An electric push rod opens and shuts a drone dock's cover, and this part is where the rod takes hold. It sits on the cover's flat metal beam, which has M4 threads behind it at ±10 mm across and ±17 mm along, measured from the point opposite the pin. The 8 mm pin lies 24.5 mm above the beam, across the bracket. The rod's eye is 7 mm wide and 20 mm deep. The rod pushes or pulls with up to 500 N. As the cover moves, its line swings from almost square to the beam to 12° off parallel with it. A trim panel leaves an opening of 38 x 50 mm. Outdoor use; 10,000 a year.

The hard case is the open cover, when nearly all of the 500 N acts along the beam, 24.5 mm above it. The lugs therefore widen toward the plate, from an 8 mm radius round the pin to 23 mm at the root. Just above the plate the bending stress is 489 × 20.5 / 889, about 11 MPa, which is low for A380.

At 10,000 a year the bracket is die-cast. Both lugs have 1° of draft, so the slot opens from 7 mm at the foot to about 7.9 mm at the pin, and the eye turns freely. The pin holes are drilled and reamed in line afterwards, because cast holes would not align well enough.

The plate is 34 x 46 x 4 mm and passes the panel opening with 2 mm all round. Its four screws are spread lengthwise, the way the rod tips it. The lug roots have 1 mm radii. Powder coating covers all but the masked areas.

CAD program (build123d, mm):

```python
"""Rod bracket."""

import math
from build123d import *

THIN = 2.5
PASS = {3: 3.4, 4: 4.5, 5: 5.5, 2.2: 2.6, 2.9: 3.4, 3.5: 4, 4.2: 4.8}  # clearance holes
APRON_X = 257
BEAM_X = APRON_X + THIN
PIN_D = 8
ARM_GRIP = 18
ARM_TIP = (235, 205)
CLEVIS_SCREWS = [(u, v) for u in (-10, 10) for v in (-17, 17)]
ADD, CUT, KEEP = Mode.ADD, Mode.SUBTRACT, Mode.INTERSECT


def across(x):
    return Plane.YZ.offset(x)


def on(plane, u=0, v=0, n=0):
    return Plane(plane.location * Pos(u, v, n))


def raise_on(plane, sketch, depth, taper, mode, places=((0, 0),)):
    """Extrudes a sketch from a plane at each place; a negative depth goes behind the plane, and a taper narrows away from it."""
    with BuildPart() as feature:
        extrude(sketch, abs(depth), dir=(0, 0, 1), taper=taper)
    solid = feature.part if depth > 0 else feature.part.mirror(Plane.XY)
    add([solid.moved(plane.location * Pos(u, v)) for u, v in places], mode=mode)


def slab(plane, w, h, depth, at=((0, 0),), r=0, taper=0, mode=ADD):
    with BuildSketch() as s:
        RectangleRounded(w, h, r) if r else Rectangle(w, h)
    raise_on(plane, s.sketch, depth, taper, mode, at)


def disc(plane, d, depth, at=((0, 0),), taper=0, mode=ADD):
    with BuildPart() as feature:
        base = (Align.CENTER, Align.CENTER, Align.MIN)
        Cone(d / 2, d / 2 - abs(depth) * math.tan(math.radians(taper)), abs(depth), align=base) if taper else Cylinder(d / 2, abs(depth), align=base)
    add([feature.part.moved(plane.location * Pos(u, v) * Rot(180 * (depth < 0), 0, 0)) for u, v in at], mode=mode)


def holes(plane, d, depth, at=((0, 0),), taper=0):
    disc(plane, d, depth, at, taper, CUT)


def outline(points, grow=0):
    """A polygon; a third number at a point rounds that corner."""
    if sum(p[0] * q[1] - q[0] * p[1] for p, q in zip(points, points[1:] + points[:1])) < 0:
        points = points[::-1]
    with BuildSketch() as s:
        Polygon(*[p[:2] for p in points], align=None)
        for u, v, r in (p for p in points if len(p) > 2):
            fillet(s.vertices().sort_by_distance((u, v, 0))[0], r)
        if grow:
            offset(amount=grow, kind=Kind.INTERSECTION)
    return s.sketch


def prism(plane, points, depth, grow=0, taper=0, mode=ADD):
    raise_on(plane, outline(points, grow), depth, taper, mode)


def through(plane, points, length=700, grow=0, mode=ADD):
    prism(plane.offset(-length / 2), points, length, grow, mode=mode)


def ear(height, radius, root):
    """A lug's outline: straight flanks from its root to a round end about (0, height)."""
    slope = math.atan2(root, height) - math.asin(radius / math.hypot(root, height))
    tip = root - (height + radius) * math.tan(slope)
    return [(-root, 0), (root, 0), (tip, height + radius, radius - 0.5), (-tip, height + radius, radius - 0.5)]


def lead_in(plane, d, size=0.4, at=((0, 0),)):
    """Chamfers the mouth of a bore that runs behind the plane."""
    holes(plane, d + 2 * size, -size - 0.2, at, 45)


def mouths(plane, width):
    """Both faces of a piece that lies evenly about an upright plane, each looking outward."""
    return [face.offset(width / 2) for face in (plane, plane.rotated((0, 0, 180)))]


def round_roots(builder, z, radius):
    """Blends all that stands on the level face at z."""
    fillet([e for f in builder.faces().filter_by(Plane.XY) if abs(f.center().Z - z) < 1e-3 for w in f.inner_wires() for e in w.edges()], radius)


def lugs(height, root, gap, t, taper):
    """Two drafted lugs on z = 0, with the pin along X at that height."""
    with BuildPart() as p:
        slab(Plane.XY, t, 60, height + 10, [(s * (gap + t) / 2, 0) for s in (-1, 1)], taper=taper)
        through(Plane.YZ, ear(height, 8, root), mode=KEEP)
    return p.part


drilled = True

with BuildPart() as p:
    slab(Plane.XY, 34, 46, 4, r=4, taper=3)
    add(lugs(BEAM_X - ARM_TIP[0], 11.5, 7, 5.7, 1))
    round_roots(p, 4, 1)
    if drilled:
        holes(Plane.XY, PASS[4], 4, CLEVIS_SCREWS)
        holes(across(-40), PIN_D, 80, [(0, BEAM_X - ARM_TIP[0])])
        for mouth in mouths(Plane.YZ, ARM_GRIP - 0.4):
            lead_in(on(mouth, 0, BEAM_X - ARM_TIP[0]), PIN_D)

result = p.part
```
